A hand-tilted camera must stay at the angle it is given, with no screw to tighten. One of these sits on each of its two axles.

Measured outward from the camera housing's end face: the axle is 4.5 mm in diameter, and the fixed cheek of the drone's body begins at 1.3 mm. The cheek's hole is bevelled to about 6 mm across at that face. The housing's end is 12 mm high, but only its middle 7 mm are flat: the upper and lower edges are rounded to 2.5 mm. It reaches 5 mm behind the axle's centre, the last 0.5 mm bevelled. In assembly the camera is lowered between the cheeks. Their free ends meet at the axle's height and are bevelled over the last 1.6 mm.

The camera weighs about 3 g, with its centre of mass within 3 mm of the axis. It tilts down through 90° and bends its flat cable, which is 6 mm wide and 0.2 mm thick, with about 40 mm free. When the camera looks straight down, the cable leaves its back upward, 3.5 mm below the drone's deck, and must turn over and down into a notch in a wall 5 mm behind. Dry use, 0 to 40 °C. Two a drone, 600,000 a year.

Gravity turns the camera with at most 0.03 N x 3 mm = 0.09 N mm. The flat cable springs back much harder: taken as solid polyimide of 3000 N/mm², its stiffness is 3000 x 6 x 0.2³ / 12 = 12 N mm². Spread over 40 mm, a bend of 90° would give only 12 x 1.57 / 40 = 0.47 N mm, but at full tilt the cable arches over to its notch at a radius of about 3 mm, which gives some 12 / 3 = 4 N mm. The friction must hold these 4.1 N mm and survive moulding tolerances on the gap. Foam does that better than a stiff ring.

I make it 2.0 mm thick, so the 1.3 mm gap squeezes it by about a third. The outside is 10.5 mm, and the hole fits the axle. The rim laps over the housing's rounded edges, where the gap widens to 2.0 mm, and stands out 0.25 mm behind the housing, which does no harm. If the foam presses back with 10 kPa over the 23 mm² or so that hole, bevels and rounded edges leave fully squeezed, each washer gives 0.23 N. With a friction coefficient of 0.5 at 4 mm radius, the pair then holds only about 0.9 N mm, and the cable pushes the camera back up. So soft foam will not do: it must be a firm polyurethane grade that presses back with 70 kPa when squeezed by a third. Each washer then gives 1.6 N and the pair holds about 6.4 N mm, 1.6 times the load; the foam grade is to be tested, with the cable in place and the camera looking straight down.

Hole and rim are die-cut in one stroke from self-adhesive sheet. The adhesive face sticks to the housing, so the bare face slides on the cheek.

The model, in CadQuery:

```python
"""Friction washer."""

import cadquery as cq

AXLE_D = 4.5
WASHER_D, WASHER_THICK = 10.5, 2.0  # foam, squeezed to 1.3 between housing and cheeks: its friction holds the tilt


result = cq.Workplane("XY").circle(WASHER_D / 2).circle(AXLE_D / 2).extrude(WASHER_THICK)
```
